Please design the left wall of a driverless stacker's welded chassis, 300 a year, indoors. Positions are (y, z): y along the truck, forward negative; z above the floor.

- Welded to it: floor, two decks and roof, tops at z 35, 97, 300 and 1,180; bulkheads at y −340 and −560; nose plate at y −918.
- A mast lug, y −245 to −265, z 1,030 to 1,080, pulls 5.5 kN rearward.
- M16 mast bolt at (−185, 533), adjustable 3 mm each way.
- Battery 206 wide, centred y −454, z 130 to 830, rolls out here; its plug and bolt handles reach z 925.
- 92 mm fan inside at (−619, 792), M4 on an 82.5 square, needs air.
- Threads: M8 (−580, 101 and 167); M6 (−272, 130 and 240); M5 (−390 and −455, 1,193).
- M4 screws pass at (−405, 1,120), (−690, 1,085), (−875, 1,060), (−850, 400).
- Scanner leads enter at both lower corners.

The wall ties floor, bulkheads and roof into a box, so one flat plate does the job: 8 mm S355, laser-cut, tapped, then welded and powder-coated with the frame. The threads are plugged for the coating, and a 42 mm circle around the mast bolt's hole is masked on both faces, since a bolt clamped on paint works loose. Eight millimetres also gives the M8 screws a full diameter of thread.

The battery opening runs from 125 to 930 mm high and is 212 wide. That leaves 3 mm beside the battery, 5 under it and 5 over the handles. Its corners have an 8 mm radius, so the frame around it has no sharp notch.

Behind the opening the plate continues to y −114 and stays above 1,080 mm at the lug, so the lug's whole height is welded. The mast bolt gets a 22 mm hole: (22 − 16) / 2 = 3 mm each way.

Seven slots of 60 × 6 mm, at a pitch of 12 mm, let air to the fan and keep fingers out. The blades turn about 13 mm behind the wall's outer face (8 of wall and 5 of fan frame). ISO 13857 asks for 10 mm behind a slot of this width, but for 80 mm behind one of 9 mm. The seven leave the air 2,470 mm², where five of 60 × 9 mm would leave 2,610. The model doesn't show the thread plugs or the masking around the mast bolt's hole. Both lower corners are notched up to 70 mm for the scanner leads. Three more plain holes behind the battery opening are spare fixing points.

CAD program (CadQuery, mm):

```python
"""Side wall left."""

import math
import cadquery as cq

SIDES = (-1, 1)
WALL = 8
WALL_REAR, WALL_FRONT = -114, -930
LEDGE_Z, WALL_TOP, WALL_FRONT_TOP, WALL_KNEE = 1050, 1230, 1208, -575
NOSE_FACE = -918
FLOOR_Z, FLOOR_T = 23, 12
FLOOR_TOP = FLOOR_Z + FLOOR_T
NOTCH_L, NOTCH_Z = 32, 70  # both lower corners of a side wall let a scanner's lead in
WALL_NOTCH = [(WALL_REAR - NOTCH_L, FLOOR_TOP), (WALL_REAR - NOTCH_L, NOTCH_Z, 8), (WALL_REAR, NOTCH_Z)]
NOSE_NOTCH = [(NOSE_FACE, NOTCH_Z), (NOSE_FACE + NOTCH_L, NOTCH_Z, 8), (NOSE_FACE + NOTCH_L, FLOOR_TOP)]
WALL_OUTLINE = [*WALL_NOTCH, (WALL_REAR, LEDGE_Z, 8), (-220, LEDGE_Z, 12), (-264, 1112, 40), (-332, WALL_TOP, 10),
                (WALL_KNEE, WALL_TOP), (WALL_FRONT, WALL_FRONT_TOP, 25), (WALL_FRONT, 165), (NOSE_FACE, 150), *NOSE_NOTCH]
BAY_REAR, BAY_FRONT, BAY_LOW, BAY_HIGH = -348, -560, 125, 930  # battery bay
LOUVRE_Y, LOUVRE_Z, LOUVRE_W, LOUVRE_L, LOUVRE_PITCH, LOUVRES = -619, 792, 6, 60, 12, 7  # too narrow for a finger to reach the fan's blades
WALL_EYES, EDGE_EYE = [(-213, 498), (-290, 498)], (-126, 433)  # spare fixing holes
BOSS_AT = (-185, 533)
BOSS_HOLE = 22
FAN_PITCH = 82.5
SKIRT_LOW = 108
SKIRT_SCREWS = [(-580, 101), (-580, 167)]
POD_LOW = SKIRT_LOW
POD_TOP = 262
POD_SCREWS = [(-272, (POD_LOW + POD_TOP) / 2 + s * 55) for s in SIDES]
SIDE_SCREWS = [(-405, 1120), (-690, 1085), (-875, 1060), (-850, 400)]
FIN_BOLTS = [(-390, 1193), (-455, 1193)]
CLEARANCE = {3: 3.4, 4: 4.5, 5: 5.5, 6: 6.6, 8: 9, 10: 11, 12: 13.5, 16: 17.5}


def outline(points):
    """A closed wire through the points (u, v), with a corner radius as an optional third value."""
    ends = []
    for before, here, after in zip(points[-1:] + points[:-1], points, points[1:] + points[:1]):
        corner, radius = cq.Vector(*here[:2]), here[2] if len(here) > 2 else 0
        back, on = (cq.Vector(*before[:2]) - corner).normalized(), (cq.Vector(*after[:2]) - corner).normalized()
        half = back.getAngle(on) / 2
        reach = radius / math.tan(half)
        middle = corner + (back + on).normalized() * (radius * (1 / math.sin(half) - 1)) if radius else None
        ends.append((corner + back * reach, middle, corner + on * reach))
    wire = cq.Workplane("YZ").moveTo(ends[0][2].x, ends[0][2].y)
    for start, middle, end in ends[1:]:
        wire = wire.lineTo(start.x, start.y)
        if middle is not None:
            wire = wire.threePointArc((middle.x, middle.y), (end.x, end.y))
    start, middle, end = ends[0]
    if middle is not None:
        wire = wire.lineTo(start.x, start.y).threePointArc((middle.x, middle.y), (end.x, end.y))
    return wire.close()


def box(u0, u1, v0, v1, radius=0):
    return outline([(u0, v0, radius), (u1, v0, radius), (u1, v1, radius), (u0, v1, radius)])


def grid(across, along, centre=(0, 0)):
    return [(centre[0] + a * across / 2, centre[1] + b * along / 2) for a in SIDES for b in SIDES]


FAN_SCREWS = grid(FAN_PITCH, FAN_PITCH, (LOUVRE_Y, LOUVRE_Z))

louvres = (
    cq.Workplane("YZ")
    .center(LOUVRE_Y, LOUVRE_Z)
    .rarray(LOUVRE_PITCH, 1, LOUVRES, 1)
    .slot2D(LOUVRE_L, LOUVRE_W, 90)
    .extrude(WALL)
)

wall = (
    outline(WALL_OUTLINE)
    .extrude(WALL)
    .cut(box(BAY_FRONT, BAY_REAR, BAY_LOW, BAY_HIGH, 8).extrude(WALL))
    .cut(louvres)
)

for places, diameter in [
    ([BOSS_AT], BOSS_HOLE),
    (WALL_EYES, CLEARANCE[10]),
    ([EDGE_EYE], CLEARANCE[6]),
    (SIDE_SCREWS, CLEARANCE[4]),
    (SKIRT_SCREWS, 8),
    (POD_SCREWS, 6),
    (FIN_BOLTS, 5),
    (FAN_SCREWS, 4),
]:
    wall = wall.cut(cq.Workplane("YZ").pushPoints(places).circle(diameter / 2).extrude(WALL))

result = wall
```
